This is the visible left upper arm of a human-shaped serving robot. A steel tube inside carries the load, so the part bears only its own weight and knocks.

The datum is where the level shoulder axis meets the torso's flat side.
- The forearm offers a level seat 284 mm below, with a 66 mm round opening centred 48 mm forward and 29 mm outboard. The two are bonded there.
- The steel tube is 25 mm square. It runs 39 mm outboard and leans 9°, lower end forward, out through the elbow.
- An upright steel pad, 24 by 78 mm and 8 mm thick, sits on the tube's inboard face at the shoulder axis. The arm must slide down over the finished tube.
- A steel flange, 32 by 78 mm and upright, comes from the torso on the shoulder axis to meet the pad.
- A plastic collar round the flange's 25 mm square stub is bonded into the arm last. It centres the arm on the steel, and its 1 mm rim lies between arm and torso.
- Keep within 100 mm of the torso's side.
- White, wipeable; 200 a year.

A closed, rounded hollow body at 200 a year points to rotomoulding: a cheap mould and no seam. Nylon 6 is tough enough for knocks. The wall is an even 3 mm, openings are routed afterwards, and the arm is painted.

The shape runs from 102 mm deep at the shoulder to 74 mm deep and 77 mm wide above the elbow. It reaches 84 mm from the torso. The inner side is flat at the shoulder and stands 1 mm clear, so the two shells do not rub.

At the elbow a spigot of 65 mm plugs 12 mm into the forearm's 66 mm opening. That leaves 0.5 mm all round for an elastic bond. A 50 mm hole in its floor lets the tube through with its pad. The pad stands 9° off the tube's line, so together they sweep about 45 mm.

The shoulder flange enters by a window of 40 by 84 mm, with 4 mm to spare at each side and 3 mm at each end.

The part in build123d (millimetres):

```python
"""Left upper arm. x runs forward, y outboard and z up; the brief's datum lies at (-45, 149, 1192)."""

from functools import cache
from math import cos, exp, hypot, pi, sin
from build123d import *

ARM_WALL = 3
ELBOW_Z = 908
UPPER_ARM_ROWS = [(z, x - a, x + a, inner, outer, x, n, 0) for z, x, a, inner, outer, n in [
    (900, 4, 36, 138, 214, 2.1), (965, -5, 37, 143, 220, 2.1), (1030, -16, 39, 148, 226, 2.1),
    (1085, -27, 41, 151, 230, 2.1), (1128, -36, 43, 146, 232, 2.1), (1162, -42, 47, 128, 233, 2.2),
    (1190, -43, 51, 108, 233, 2.3), (1214, -44, 50, 100, 228, 2.3), (1232, -44, 43, 102, 217, 2.3),
    (1244, -44, 32, 113, 202, 2.2), (1250, -44, 19, 131, 186, 2.1), (1252, -44, 6, 153, 167, 2)]]
SHOULDER_Y = 150
MAST_X = -45
SHOULDER_Z = 1192
ARM_HOLE, ARM_HOLE_AT, ARM_WINDOW = 50, (2, 181), (40, 84, 5)
ELBOW_HOLE_AT = (3, 178)
ELBOW_SPIGOT = (65, 12)
UP, DOWN = (Align.CENTER, Align.CENTER, Align.MIN), (Align.CENTER, Align.CENTER, Align.MAX)


def row_at(rows, s):
    """The row at the running index s, on curves that pass through the rows without overshoot."""
    steps = [hypot(b[0] - a[0], max(abs(v - u) for u, v in zip(a[1:5], b[1:5]))) for a, b in zip(rows, rows[1:])]
    rates = [[(v - u) / h for u, v in zip(a, b)] for a, b, h in zip(rows, rows[1:], steps)]
    inner = [[2 * p * q / (p + q) if p * q > 0 else 0 for p, q in zip(a, b)] for a, b in zip(rates, rates[1:])]
    slopes = [rates[0], *inner, rates[-1]]
    k = min(max(int(s), 0), len(steps) - 1)
    t, h = s - k, steps[k]
    return [(1 + 2 * t) * (1 - t) ** 2 * a + t * (1 - t) ** 2 * h * p + t * t * (3 - 2 * t) * b + t * t * (t - 1) * h * q
            for a, b, p, q in zip(rows[k], rows[k + 1], slopes[k], slopes[k + 1])]


def row_point(row, turn):
    """A point of the row's oval, so many radians round from its front."""
    level, back, front, right, left, mid, fullness, dip = row
    r = (abs(cos(turn)) ** fullness + abs(sin(turn)) ** fullness) ** (-1 / fullness)
    along, across = r * cos(turn), r * sin(turn)
    depth = front - mid - dip * exp(-(4 * across) ** 2) if along > 0 else mid - back
    return Vector(mid + depth * along, (left + right + (left - right) * across) / 2, level)


def skin_points(rows, s, turns):
    """Points of the skin with their outward normals."""
    below, row, above = (row_at(rows, s + step) for step in (-0.01, 0, 0.01))
    for t in turns:
        around, up = row_point(row, t + 0.01) - row_point(row, t - 0.01), row_point(above, t) - row_point(below, t)
        yield row_point(row, t), around.cross(up).normalized()


def skin(rows, inset=0, points=24, at=Plane.XY, per_row=2):
    """The solid lofted through the rows, or what lies inset below its surface."""
    last, sections = per_row * (len(rows) - 1), []
    for k in range(last + 1):
        ring = [p - n * inset for p, n in skin_points(rows, k / per_row, [pi / 2 + 2 * pi * i / points for i in range(points)])]
        if k in (0, last):
            level = sum(p.Z for p in ring) / points
            ring = [Vector(p.X, p.Y, level) for p in ring]
        ring = [at.from_local_coords(p) for p in ring]
        sections.append(Wire([Edge.make_spline(ring, periodic=True, parameters=list(range(points + 1)))]))
    return Solid.make_loft(sections)


def prism(plane, width, height, radius, length, grow=0):
    """A bar of rounded section that stands on the plane."""
    with BuildPart() as bar:
        with BuildSketch(plane):
            RectangleRounded(width + 2 * grow, height + 2 * grow, radius + grow)
        extrude(amount=length)
    return bar.part


def drill(places, d, depth=None):
    """Holes in the piece being built: through all of it, or to depth on both sides of each place."""
    with Locations(*places):
        Cylinder(d / 2, 2 * (depth or 2000), mode=Mode.SUBTRACT)


def level_edges(shape, z):
    return [e for e in shape.edges() if all(abs((e @ t).Z - z) < 0.01 for t in (0, 0.3, 0.7))]


@cache
def upper_arm_body(inset):
    with BuildPart() as body:
        add(skin(UPPER_ARM_ROWS, inset, per_row=3))
        split(bisect_by=Plane.XY.offset(ELBOW_Z + inset))
        with Locations((0, SHOULDER_Y + inset, 1085)):  # flat against the torso, from the armpit up
            Box(300, 100, 200, align=(Align.CENTER, Align.MAX, Align.MIN), mode=Mode.SUBTRACT)
        d, length = ELBOW_SPIGOT
        with Locations(Location((*ELBOW_HOLE_AT, ELBOW_Z - length + inset), 90)):  # plugs into the forearm
            Cylinder(d / 2 - inset, length + 1, align=UP)
        fillet(level_edges(body, ELBOW_Z - length + inset), 4 - inset)
        if inset:
            with Locations(Location((*ELBOW_HOLE_AT, ELBOW_Z + inset), 90)):
                Cone(d / 2 - inset, d / 2 - inset / 3, 2 * inset / 3, align=DOWN)
    return body.part


def arm_window():
    return Plane((MAST_X, SHOULDER_Y - 1, SHOULDER_Z), x_dir=(1, 0, 0), z_dir=(0, 1, 0))


@cache
def make_left_upper_arm():
    with BuildPart() as arm:
        add(upper_arm_body(0))
        add(upper_arm_body(ARM_WALL), mode=Mode.SUBTRACT)
        drill([(*ARM_HOLE_AT, ELBOW_Z - ELBOW_SPIGOT[1])], ARM_HOLE, 5)
        add(prism(arm_window(), *ARM_WINDOW, 6), mode=Mode.SUBTRACT)
    return arm.part


result = make_left_upper_arm()
```
